A flame-setting screw runs down through a lamp's fuel tank, and this part must keep it out of the fuel. Take heights from the underside of the tank's brass deck, positive up.

The deck is 7 mm thick there, with a 6.9 mm hole. The tank's bottom plate lies between −38.1 and −39.0, with an 8.3 mm hole on the same axis. The screw's shank is 3.9 mm across and turns by hand. Its 5.6 mm collar rests on the part's upper end, level with the deck's top. A curved washer, 9 mm outside and 4.3 mm inside, presses up on the lower end at −40.5 with 17 N.

The joints at both plates must be fuel-tight at 0.2 bar. The passage round the shank leads from the flame space to gassy air, so it may be 0.6 mm wide at most. Quantity: 8,000 a year.

Fuel outside, a turning screw inside and a possible flame path along it call for a long, close tube. I turn it from C260 brass, which solders to both plates.

The bore is 4.14 mm, leaving 0.24 mm on diameter round the shank over the full 47.5 mm length. The body is 7.94 mm across, 0.18 mm clear all round in the bottom plate's hole. At the top it steps down to a 6.8 mm spigot, 7 mm long, with a 0.05 mm solder gap. The shoulder stops against the deck's underside and sets the height without a jig.

The spigot's end is flush with the deck and carries the screw's collar. The washer bears on the other end, so its 17 N is held within the tube and does not pull on the solder. Small chamfers at both ends ease entry.

The part in FreeCAD (millimetres):

```python
"""Guide tube."""

import FreeCAD as App
import Part
from FreeCAD import Vector

TANK_H = 51
BOTTOM_Z = 15
WEB_Z = 3
FLOOR_H = 10
GUIDE_D = 7.938
GUIDE_SPIGOT = 6.8
GUIDE_PROUD = 1.5
GUIDE_FOOT = BOTTOM_Z - GUIDE_PROUD
SCREW_GUIDE = (1.9, TANK_H + WEB_Z - GUIDE_FOOT, FLOOR_H - WEB_Z)  # wall, length below the shoulder and above it


def guide_rows(above):
    return [(GUIDE_SPIGOT / 2 - 0.2, above), (GUIDE_SPIGOT / 2, above - 0.2), (GUIDE_SPIGOT / 2, 0), (GUIDE_D / 2, 0)]


def guide(wall, below, above):
    bore = GUIDE_D / 2 - wall
    rows = [(bore, above), *guide_rows(above), (GUIDE_D / 2, 0.4 - below), (GUIDE_D / 2 - 0.4, -below), (bore, -below)]
    points = [Vector(r, 0, z) for r, z in rows]
    profile = Part.Face(Part.makePolygon(points + points[:1]))
    return profile.revolve(Vector(0, 0, 0), Vector(0, 0, 1), 360)


result = guide(*SCREW_GUIDE)
Part.show(result)
```
